- Rear wall of a robot's wire feeder, where the supply bundle and wire conduit arrive; 1,500 a year.
- Datum: the deck's top at its left rear corner, seen from the front; u across, z up. The deck is 118 mm wide.
- The deck offers M5 screws from below at u = 20 and 102, on a line 7.5 mm in from the wall's rear reference face.
- Bundle socket: M40 stem at u = 59, z = 34, held by a nut.
- Wire inlet: insulating bush, M20 × 1.5, at u = 41, z = 120, with a 24 mm hexagon.
- A plastic case begins 17 mm forward of the rear reference face. Around u = 59 it has an opening at least 56 mm wide, which takes the bundle socket's nut and stem.
- Rearward pull: allow 200 N from the bundle and 150 N from the conduit.
- Outdoors transport, spatter and dust.

Both lines pull the plate backward about its lower rear edge: 200 × 34 + 150 × 120 = 24,800 N mm. The thickness decides how well two screws resist that.

I use 15 mm 6061-T6. The screws then stand 7.5 mm from the edge and see 24,800 / 7.5 / 2 = 1.65 kN each. M5 threads 14 mm deep fit into the bottom edge with 5 mm of metal on both sides, so no bracket is needed. The plate still clears the case by 2 mm.

The outline is flat, so a laser cuts it with the 40.5 mm bundle hole. Drilling and tapping follow, including the M20 thread for the inlet bush. The plate is as wide as the deck and 146 mm high, which leaves at least 12 mm above the bush's hexagon. Its top corners are rounded 6 mm. Tumbling removes burrs and anodising protects the surface.

The model, in CadQuery:

```python
"""Feeder tail plate. Here x runs across, y up and z forward from the rear face; the brief's u is x + 65, and its z is y - 206."""

import cadquery as cq

PITCH = {5: 0.8}
DECK_Y = (-65, 53)
DECK_Z = 191
DECK_THICK = 15
DECK_TOP = DECK_Z + DECK_THICK
TAIL_TOP = 352
FEEDER_Y = -6
WIRE_Y, WIRE_Z = -24, 326
BUNDLE_AT = (FEEDER_Y, 240)

TAIL_SCREWS = [(y, DECK_THICK / 2) for y in (-45, 37)]
SCREW, SCREW_DEPTH = 5, 14
INLET_THREAD = 20

# plate with rounded top corners
plate = (
    cq.Workplane("XY", origin=(DECK_Y[0], DECK_TOP, 0))
    .box(DECK_Y[1] - DECK_Y[0], TAIL_TOP - DECK_TOP, DECK_THICK, centered=False)
    .edges("|Z").edges(">Y").fillet(6)
)

# bundle opening and wire inlet
plate = (
    plate.faces(">Z").workplane(origin=(0, 0, 0))
    .pushPoints([BUNDLE_AT]).hole(40.5)
    .faces(">Z").workplane(origin=(0, 0, 0))
    .pushPoints([(WIRE_Y, WIRE_Z)]).hole(INLET_THREAD)
)

# screws: the thread, with the core drilled two pitches deeper
result = (
    plate.faces("<Y").workplane(origin=(0, 0, 0))
    .pushPoints(TAIL_SCREWS)
    .cboreHole(SCREW - PITCH[SCREW], SCREW, SCREW_DEPTH, SCREW_DEPTH + 2 * PITCH[SCREW])
)
```
